We need the middle of a servo motor's body, 60,000 a year. It grips the stator and carries its heat away.

Datum: front face, on the shaft axis, z rearward.
- Length between the neighbours' faces: 50.5 mm.
- Front neighbour: 54 mm spigot, 3.5 mm long. Rear neighbour: 55 mm spigot, 3.5 mm long. Each carries an O-ring of 1 mm cord, 1 to 2.4 mm in from the end face, which seals in this bore.
- Stator: 55.09 mm across, 38 mm long, entering from the rear, its front face at z = 7. It must stay tight at 100 °C.
- Four M3 tie bolts pass right through, at (26.3, 16) and every 90° from there.
- A 2 mm dowel at (−27.8, −10.3) in each end, 5.5 mm deep, held here.
- M5 screws at (±24.75, ±24.75), heads 8.5 mm across, are driven past the outside.

Stay within 60 mm square. Torque is 3.82 N m at peak; about 70 W of heat arises inside. The outside meets dust and water jets. The motor runs on 200 V, and its protective earth passes through both end faces, metal to metal.

The section is the same from end to end, so the frame is an extrusion in 6063-T6, which conducts heat about twice as well as a casting alloy. It is sawn, faced, bored and painted, with the end faces and the bore masked: paint there would break the earth path and spoil the fits.

Corner channels with a 4.75 mm root radius leave 0.5 mm round the M5 heads. The lobes beside them hold the 3.4 mm bolt holes, which the die forms, so nobody drills 50 mm deep. Four more holes, with no bolts, keep the walls even.

The bore is 54 mm for the first 7 mm, then 55 mm. The 0.5 mm step stops the stator. The shrink fit has 0.09 mm of interference; at 100 °C the frame outgrows the steel by 55 × 11×10⁻⁶ × 80 = 0.05 mm, so about 0.04 mm is left. The flats are 2.5 mm thick over the stator.

Both dowel holes are reamed to 2 mm and 7 mm deep, for a press fit.

The part in CadQuery (millimetres):

```python
"""Frame."""

import math
import cadquery as cq

SQUARE = 60
FLANGE_L = 10
FRAME_L = 50.5
FRAME_Z = FLANGE_L
CHANNEL, CHANNEL_R, EDGE_R = 20, 4.75, 1.5  # a channel's walls from the middle, its root radius, its edges
LEAD_IN = 0.4
TIE_AT = (26.3, 16)
TIE_HOLE = 3.4
COVER_SCREW_AT = (26.3, -15)
SPIGOT_D = 54
DOWEL_AT = (-27.8, -10.3)
DOWEL_D = 2
DOWEL_BORED = 7
STATOR_D = 55
STACK_Z = 17


def polar(radius, angle):
    return radius * math.cos(math.radians(angle)), radius * math.sin(math.radians(angle))


def around(point, count):
    """A point, repeated evenly round the axis."""
    radius, angle = math.hypot(*point), math.degrees(math.atan2(point[1], point[0]))
    return [polar(radius, angle + 360 * k / count) for k in range(count)]


def slope(angle):
    return math.tan(math.radians(angle))


TIE_BOLTS = around(TIE_AT, 4)
COVER_SCREWS = around(COVER_SCREW_AT, 4)


def turned(points):
    """Half a section through the axis, revolved."""
    return cq.Workplane("XZ").polyline(points).close().revolve(360, (0, 0, 0), (0, 1, 0))


def dowel_hole(face, way):
    """A blind hole that runs from a joint face toward way (1 or -1), reamed for the pressed-in dowel."""
    r, depth = DOWEL_D / 2, DOWEL_BORED
    steps = [(0, 0), (r, 0), (r, depth), (0, depth + r * slope(31))]
    return turned([(x, face + way * z) for x, z in steps]).translate((*DOWEL_AT, 0))


def reach(edge):
    """How far out an upright edge stands, along x or y."""
    return max(abs(edge.Center().x), abs(edge.Center().y))


STATOR_STOP = STACK_Z - FRAME_Z
FRAME_BORE = [(STATOR_D / 2 + LEAD_IN, FRAME_L), (STATOR_D / 2, FRAME_L - 2 * LEAD_IN), (STATOR_D / 2, STATOR_STOP), (SPIGOT_D / 2, STATOR_STOP), (SPIGOT_D / 2, 2 * LEAD_IN), (SPIGOT_D / 2 + LEAD_IN, 0)]

# a cross, with the channels in its corners
body = (
    cq.Workplane("XY")
    .rect(SQUARE, 2 * CHANNEL)
    .extrude(FRAME_L)
    .union(cq.Workplane("XY").rect(2 * CHANNEL, SQUARE).extrude(FRAME_L))
)
body = body.edges("|Z").filter(lambda e: reach(e) > SQUARE / 2 - 0.01).fillet(EDGE_R)
body = body.edges("|Z").filter(lambda e: reach(e) < CHANNEL + 0.01).fillet(CHANNEL_R)

screw_holes = (
    cq.Workplane("XY")
    .pushPoints(TIE_BOLTS + COVER_SCREWS)  # the second four keep the walls even
    .circle(TIE_HOLE / 2)
    .extrude(FRAME_L)
)

frame = (
    body.cut(screw_holes)
    .cut(turned([(0, FRAME_L), *FRAME_BORE, (0, 0)]))
    .cut(dowel_hole(0, 1))
    .cut(dowel_hole(FRAME_L, -1))
)

result = frame
```
